Two decorative side wheels on a toy robot share one shaft across the frame and turn when a child spins them.

Positions along the shaft, from the robot's centreline:
- It turns in 4.9 mm round holes in two beams, centred 16 mm out on each side. Their outer faces lie at 19.9 mm, and the holes are counterbored there, 0.8 mm deep.
- Retaining sleeves sit at 24.1 mm, wheels at 40 mm, and caps at 46 mm, reaching to 48 mm.
- All of these have cross-shaped holes 4.82 mm across with 1.9 mm arms, and small nibs 4.62 mm apart that pinch the shaft.

The wheels clear the floor, so the only real load is a hand: 10 N sideways anywhere, including the tip. The shaft must be threaded through by hand and must not pass 55 mm from the centreline. Volume: 50,000 a year, one per robot.

One section has to turn in round holes and drive cross-shaped ones. I use a cross 4.7 mm across with 1.86 mm arms. It runs with 0.2 mm of play in the beams, and the nibs pinch it by 0.08 mm.

The length is 103.4 mm, so each end stands 3.7 mm beyond the cap. That grips the cap over its full width and leaves something to push on. The ends are chamfered to find the holes.

The worst push is at the tip, 32.6 mm outside the end of the bearing hole. 10 N × 32.6 mm over a modulus of about 7.0 mm³ gives 47 MPa. Acetal, at about 65 MPa yield, takes that and turns in plastic holes without grease. ABS, nearer 40 MPa, would not.

It is injection moulded lying down, which needs no slides.

The model, in CadQuery:

```python
"""Axle 13."""

import cadquery as cq

GRID = 8
AXLE_D = 4.7
AXLE_ARM = 1.86


def turned(*profile):
    """A body of revolution about z from (radius, z) points."""
    return cq.Workplane("XZ").polyline(profile).close().revolve(360, (0, 0), (0, 1))


def cross(across, arm, length):
    """The cross of an axle or of its hole, centred on z."""
    arms = cq.Workplane("XY").box(across + 1, arm, length).union(
        cq.Workplane("XY").box(arm, across + 1, length)
    )
    return cq.Workplane("XY").circle(across / 2).extrude(length / 2, both=True).intersect(arms)


def axle(length):
    r, end = AXLE_D / 2, length / 2
    return cross(AXLE_D, AXLE_ARM, length).intersect(
        turned((0, -end), (r - 0.4, -end), (r + 0.1, 0.5 - end), (r + 0.1, end - 0.5), (r - 0.4, end), (0, end))
    )


result = axle(13 * GRID - 0.6)
```
